A fire monitor's turret takes its water from a vertical swivel. This piece leads it up and over to the right.

Datum: swivel axis at the gear housing's top face; x ahead, y left, z up, in mm.
- Housing: 144 across, bore 116, four M8 on a 130 circle at 30, 150, 210 and 330 degrees.
- Inside turn a 100 bearing (top z −6), a 90 lock ring (top z 1) and the water nose, 75.7 across (top z 19). Leaks must not reach the gears.
- Next pipe: spigot 87.5 × 16, shoulder at y −156, z 132.
- Two hand grips on M10 bolts along y, at z 227, seats at y −54 (facing left) and −184 (facing right); 300 N each.
- Facing rearward from the upper pipe's axis: a G1/8 gauge at y −82, 38 degrees up, 54 out; a bracket on two M5, 16 apart, at y −107, 15 degrees up, 55 out.
- 16 bar; 3.2 kN of jet reaction acts 153 ahead, at y 0, z −41, with the jet anywhere from 30 to 90 degrees up.
- 300 a year.

A 90 mm pipe that turns on a 70 mm radius, with a flange and four kinds of seat, is a casting. I pour A356 in sand on a core and mill or turn only the working faces.

The wall is 4.5 mm. Pressure gives 14 MPa. The jet loads the straight upper pipe most at 41 degrees up, when its line passes 231 mm from that pipe's axis: 3,200 N × 231 mm / 49,200 mm³ = 15 MPa of twist, with 3,200 N × 92 mm / 24,600 mm³ = 12 MPa of bending where the collar starts. Together that is √(12² + 3 × 15²) = 29 MPa.

- **Flange:** 10 mm thick, with a pilot that centres it in the housing and a seat that steadies the bearing.
- **Seals:** the 76 mm bore has grooves for a 3 mm water seal and a 2 mm backup seal. Between them a 3 mm hole slopes down to the rim, so a leak runs outside.
- **Outlet:** a 100 mm collar leaves 6 mm of wall round the socket, where the next pipe is welded in. A 4 mm hole takes a peg that sets its angle.
- **Lugs:** 12 mm thick, on flared gussets that rise from the pipe to the grips.
- **Bosses:** gauge and bracket seats run out to the parting line, so the pattern draws.

The model, in CadQuery:

```python
"""Riser bend."""

import math
import cadquery as cq

PAN_Z = 248  # height of the pan worm
TILT_Y = -107
WORM_SLOPE = 15  # the tilt worm rises to the rear
STOCK, BLEND = 2, 4  # on the machined faces of castings, and in their corners
RIM_BREAK = 0.8
GLAND_W = 4
GLAND_DEPTH = 2.5
THIN_GLAND_W = 2.65
THIN_GLAND_DEPTH = 1.6
SOCKET_L, WELD_PLAY = 16, 0.2
WELD_KEY_D = 4
WELD_KEY_IN = 2
SEAL_D = 76
NOSE_D = 75.7
RING_D = 100
RING_W = 10
RING_FLOAT = 0.1
WHEEL_HUB = 34
RING_END = WHEEL_HUB / 2 + RING_W
SPIGOT_NOSE = 52
RECESS_TOP, BACKUP_SEAL_Z, WEEP_Z, WATER_SEAL_Z = 35, 37, 42.2, 44.5  # both seals lie in the bend and run on the hard-anodised nose; what passes the first leaves by the weep hole
WEEP_D, WEEP_SLOPE, WEEP_ANGLES, FLANGE_SEAL_Z = 3, 6, {"pan": 270, "tilt": 210}, 27.5
HOUSING_D = 144
HOUSING_H = 33
HOUSING_BORE = 116
FLANGE_T, FLANGE_CIRCLE, FLANGE_HUB, PILOT_D, PILOT_L, RECESS_D = 10, 130, 112, HOUSING_BORE - 0.1, 17, 95
FLANGE_ANGLES = {"pan": (30, 150, 210, 330), "tilt": (0, 120, 180, 300)}
BRACKET_PAD = 55
BRACKET_HOLES = 16
LOOP_D = 90
LOOP_BORE = 81
ARCH_Z = 413
RISER_BEND = 70
COLLAR_BAND, BAND_FROM, BAND_TO, LOOP_SPIGOT = 100, -92, -156, 87.5
HANDLE_Z, LUG_W, LUG_T, LUG_FLAT, LUG_STOCK = 508, 29, 12, 14, 2  # a gloved hand has 50 under the middle of each grip
FAR_LUG_Y, NEAR_LUG_Y = -54, -184
LUG_FLANKS = (([(2, 36), (6, 58)], [(-14, 28), (-32, 58)]), ([(2, 22), (-26, 42), (-26, 52)], [(-14, 15), (-60, 52)]))
LUG_FEET = (((-20, -90, 170), (20, -45, 178)), ((-20, BAND_TO, 178), (20, -120, 183)))  # where the blended edges of each lug lie
GAUGE_Y = -82
GAUGE_LEAN = 38
GAUGE_SEAT = 54


def sin(angle):
    return math.sin(math.radians(angle))


def cos(angle):
    return math.cos(math.radians(angle))


def polar(radius, angle):
    return radius * cos(angle), radius * sin(angle)


RISER_Z = PAN_Z + HOUSING_H
ARCH = cq.Vector(0, 0, ARCH_Z - RISER_Z)
GAUGE_PORT = cq.Plane(ARCH + cq.Vector(-GAUGE_SEAT * cos(GAUGE_LEAN), GAUGE_Y, GAUGE_SEAT * sin(GAUGE_LEAN)), (0, -1, 0), (-cos(GAUGE_LEAN), 0, sin(GAUGE_LEAN)))
BRACKET_SEAT = cq.Plane(ARCH + cq.Vector(-BRACKET_PAD * cos(WORM_SLOPE), TILT_Y, BRACKET_PAD * sin(WORM_SLOPE)), (sin(WORM_SLOPE), 0, cos(WORM_SLOPE)), (-cos(WORM_SLOPE), 0, sin(WORM_SLOPE)))


def profile(*corners):
    """Half section of a round piece. A corner is (diameter, z), with a chamfer or, if negative, a radius as a third figure."""
    points = [(d / 2, z) for d, z, *_ in corners]
    half = cq.Sketch().polygon(points + points[:1])
    for d, z, size in (c for c in corners if len(c) == 3):
        corner = half.vertices(cq.selectors.NearestToPointSelector((d / 2, z, 0)))
        half = (corner.chamfer(size) if size > 0 else corner.fillet(-size)).reset()
    return half


def gland(d, z, bore=None, width=GLAND_W, depth=GLAND_DEPTH):
    """The corners of a groove that starts at z on a diameter d, for a ring that bears in that bore."""
    root = (bore or round(d)) - 2 * depth
    return (d, z), (root, z), (root, z + width), (d, z + width)


def pipe(d, start, past):
    """A round bar up the riser, round its bend and along the arch."""
    path = (
        cq.Workplane("YZ")
        .moveTo(0, start)
        .lineTo(0, ARCH.z - RISER_BEND)
        .tangentArcPoint((-RISER_BEND, ARCH.z), relative=False)
        .lineTo(BAND_TO - past, ARCH.z)
    )
    return cq.Workplane("XY", origin=(0, 0, start)).circle(d / 2).sweep(path)


def turned(*corners, place=cq.Plane.XY()):
    """A round body about the Z of its place."""
    section = cq.Plane(place.origin, place.xDir, place.yDir * -1)
    return cq.Workplane(section).placeSketch(profile(*corners)).revolve(360, (0, 0, 0), (0, 1, 0))


def blind(d, depth, drill, place):
    """The room of a tapped hole that goes down from z = 0: thread, tap drill and its point."""
    core = d - {3: 0.5, 4: 0.7, 5: 0.8, 6: 1, 8: 1.2, 10: 1.5, 12: 1.8}[d]
    return turned((0, 0), (d, 0), (d, -depth), (core, -depth), (core, -drill), (0, -drill - 0.18 * core), place=place)


def loop_flange():
    """The flange that closes a gear housing, with its stock; z = 0 is the finished face."""
    return turned((0, -PILOT_L - STOCK - 3), (HOUSING_BORE + 2 * STOCK, -PILOT_L - STOCK), (HOUSING_BORE + 2 * STOCK, -STOCK - 1), (HOUSING_D, -STOCK),
                  (HOUSING_D, FLANGE_T + STOCK), (FLANGE_HUB - 6, FLANGE_T + STOCK + 1.5, -6), (LOOP_D - 6, 27), (0, 27))


def loop_flange_cuts(weep):
    """Bearing seat, recess, and the bore with its two seal grooves; face and pilot with its groove; the back that bears the screws; both edges of the rim; the weep hole."""
    ring, recess, nose, out = RING_END + RING_FLOAT - HOUSING_H, RECESS_TOP - HOUSING_H, SPIGOT_NOSE + 1 - HOUSING_H, HOUSING_D + 6
    rim = HOUSING_D - 2 * RIM_BREAK
    return [turned((0, -30), (out, -30), (out, (out - rim) / 2), (rim, 0), (PILOT_D, 0), *gland(PILOT_D, FLANGE_SEAL_Z - HOUSING_H, HOUSING_BORE, THIN_GLAND_W, THIN_GLAND_DEPTH)[::-1], (PILOT_D, -PILOT_L, 0.5), (RING_D, -PILOT_L, 0.5),
                   (RING_D, ring), (RECESS_D, ring), (RECESS_D, recess), (SEAL_D, recess, 0.5), *gland(SEAL_D, BACKUP_SEAL_Z - HOUSING_H, NOSE_D, THIN_GLAND_W, -THIN_GLAND_DEPTH),
                   *gland(SEAL_D, WATER_SEAL_Z - HOUSING_H, NOSE_D, GLAND_W, -GLAND_DEPTH), (SEAL_D, nose), (0, nose)),
            turned((FLANGE_HUB, FLANGE_T), (rim, FLANGE_T), (out, FLANGE_T - (out - rim) / 2), (out, FLANGE_T + 5), (FLANGE_HUB, FLANGE_T + 5)),
            cq.Workplane(weep_hole(weep)).workplane(offset=1).circle(WEEP_D / 2).extrude(-WEEP_L - 1)]


WEEP_L = (HOUSING_D - SEAL_D) / 2 + 1


def weep_hole(angle):
    """Its mouth on the flange's rim; it rises to the bore between the seals."""
    drop = (HOUSING_D - SEAL_D) / 2 * sin(WEEP_SLOPE) / cos(WEEP_SLOPE)
    return cq.Plane((*polar(HOUSING_D / 2, angle), WEEP_Z - HOUSING_H - drop), (-sin(angle), cos(angle), 0), (*polar(cos(WEEP_SLOPE), angle), -sin(WEEP_SLOPE)))


def loop_flange_core():
    return turned((0, -54), (RECESS_D - 8, -52), (RECESS_D - 5, -27), (RECESS_D - 5, -2), (SEAL_D - 5, 0), (SEAL_D - 5, 15.5), (LOOP_BORE, 20), (0, 20))


def weld_socket(d, outside, place):
    """What is cut for a pipe of that diameter to enter and be welded; z = 0 is the face."""
    return turned((0, 8), (outside, 8), (outside, 0), (d + WELD_PLAY, 0, 0.5), (d + WELD_PLAY, -SOCKET_L), (0, -SOCKET_L), place=place)


def lug_planes():
    """The handle lugs: each plane is the outer face, and looks along its grip."""
    return [cq.Plane((0, y, HANDLE_Z - RISER_Z), (1, 0, 0), (0, way, 0)) for y, way in ((FAR_LUG_Y, 1), (NEAR_LUG_Y, -1))]


def lug(face, outer, inner):
    """A handle's lug as it is cast, drafted each way from the parting."""
    outer, inner = [(LUG_STOCK, -LUG_W), *outer], [(-LUG_T - LUG_STOCK, -LUG_W), *inner]
    sections = []
    for x, less in ((-LUG_W, 1.2), (0, 0), (LUG_W, 1.2)):
        points = [(out + less, -down) for out, down in inner] + [(out - less, -down) for out, down in outer[::-1]]
        section = (
            cq.Sketch()
            .polygon(points + points[:1])
            .vertices(cq.selectors.BoxSelector((-99, -44, -1), (99, 0, 1)))
            .fillet(BLEND)
            .reset()
        )
        place = cq.Plane(face.origin + cq.Vector(x, 0, 0), face.zDir, (face.zDir.y, 0, 0))
        sections.append(section.moved(cq.Location(place)))
    outline = cq.Sketch().circle(LUG_W / 2).push([(0, -30)]).trapezoid(LUG_W + 3, 60, 88.57).reset().clean()
    return (
        cq.Workplane()
        .placeSketch(*sections)
        .loft(ruled=True)
        .intersect(cq.Workplane("XZ", origin=face.origin.toTuple()).placeSketch(outline).extrude(70, both=True))
    )


def rounded(wide, high, place):
    return cq.Sketch().rect(wide, high).vertices().fillet(9).reset().moved(cq.Location(place))


def riser_bend_casting():
    body = pipe(LOOP_D, FLANGE_T, -4).union(loop_flange())
    body = body.edges(cq.selectors.BoxSelector((-50, -50, 23), (50, 50, 24))).fillet(BLEND)
    band = BAND_FROM - BAND_TO
    collar = turned((0, -STOCK - 5), (COLLAR_BAND, -STOCK), (COLLAR_BAND, 34, -2), (COLLAR_BAND - 4, 37, -2), (COLLAR_BAND - 4, band - 3, -2), (LOOP_D - 4, band + 2), (0, band + 2),
                    place=cq.Plane(ARCH + cq.Vector(0, BAND_TO, 0), (1, 0, 0), (0, 1, 0)))
    body = body.union(collar)
    body = body.edges(cq.selectors.BoxSelector((-50, BAND_FROM - 0.5, ARCH.z - 50), (50, BAND_FROM + 0.5, ARCH.z + 50))).fillet(BLEND)
    for face, flanks, foot in zip(lug_planes(), LUG_FLANKS, LUG_FEET):
        body = body.union(lug(face, *flanks))
        body = body.edges(cq.selectors.BoxSelector(*foot)).fillet(3)
    for seat, wide, high, low, top in ((GAUGE_PORT, 22, 22, -8, 44.5), (BRACKET_SEAT, 32, 20, -10, 32)):  # bosses, run out to the parting
        pad = rounded(wide, high, cq.Plane(seat.origin + seat.zDir * STOCK, (0, 1, 0), seat.zDir))
        root = rounded(wide + 8, top - low, cq.Plane((0, seat.origin.y, ARCH.z + (low + top) / 2), (0, 1, 0), (-1, 0, 0)))
        body = body.union(cq.Workplane().placeSketch(pad, root).loft())
    return body


def riser_bend_core():
    return pipe(LOOP_BORE, 20, 34).union(loop_flange_core())


riser = riser_bend_casting().cut(riser_bend_core())
for tool in loop_flange_cuts(WEEP_ANGLES["pan"] + 180):
    riser = riser.cut(tool)
riser = riser.cut(
    cq.Workplane()
    .pushPoints([polar(FLANGE_CIRCLE / 2, a + 180) for a in FLANGE_ANGLES["pan"]])
    .circle(4.5)
    .extrude(FLANGE_T)
)
# socket for the loop bend
riser = riser.cut(weld_socket(LOOP_SPIGOT, COLLAR_BAND + 4, cq.Plane(ARCH + cq.Vector(0, BAND_TO, 0), (1, 0, 0), (0, -1, 0))))
riser = riser.cut(
    cq.Workplane("XY", origin=(0, BAND_TO + SOCKET_L / 2, ARCH.z - LOOP_SPIGOT / 2 + WELD_KEY_IN))
    .circle(WELD_KEY_D / 2)
    .extrude(-10)
)
for face in lug_planes():  # seats for grips and washers
    for out in (2, -LUG_T - 2):
        seat = face.origin + face.zDir * out - cq.Vector(0, 0, LUG_FLAT)
        riser = riser.cut(cq.Workplane().box(40, 4, 40, centered=(True, True, False)).translate(seat))
riser = riser.cut(
    cq.Workplane("XZ", origin=(0, FAR_LUG_Y, HANDLE_Z - RISER_Z)).circle(5.5).extrude(FAR_LUG_Y - NEAR_LUG_Y)
)
# G1/8
riser = riser.cut(cq.Workplane(GAUGE_PORT).circle(15).extrude(5))
riser = riser.cut(cq.Workplane(GAUGE_PORT).circle(9.73 / 2).extrude(-18))
riser = riser.cut(cq.Workplane(BRACKET_SEAT).rect(26, 36).extrude(5))
for y in (-BRACKET_HOLES / 2, BRACKET_HOLES / 2):
    riser = riser.cut(blind(5, 8.5, 10, BRACKET_SEAT).translate((0, y, 0)))

result = riser
```
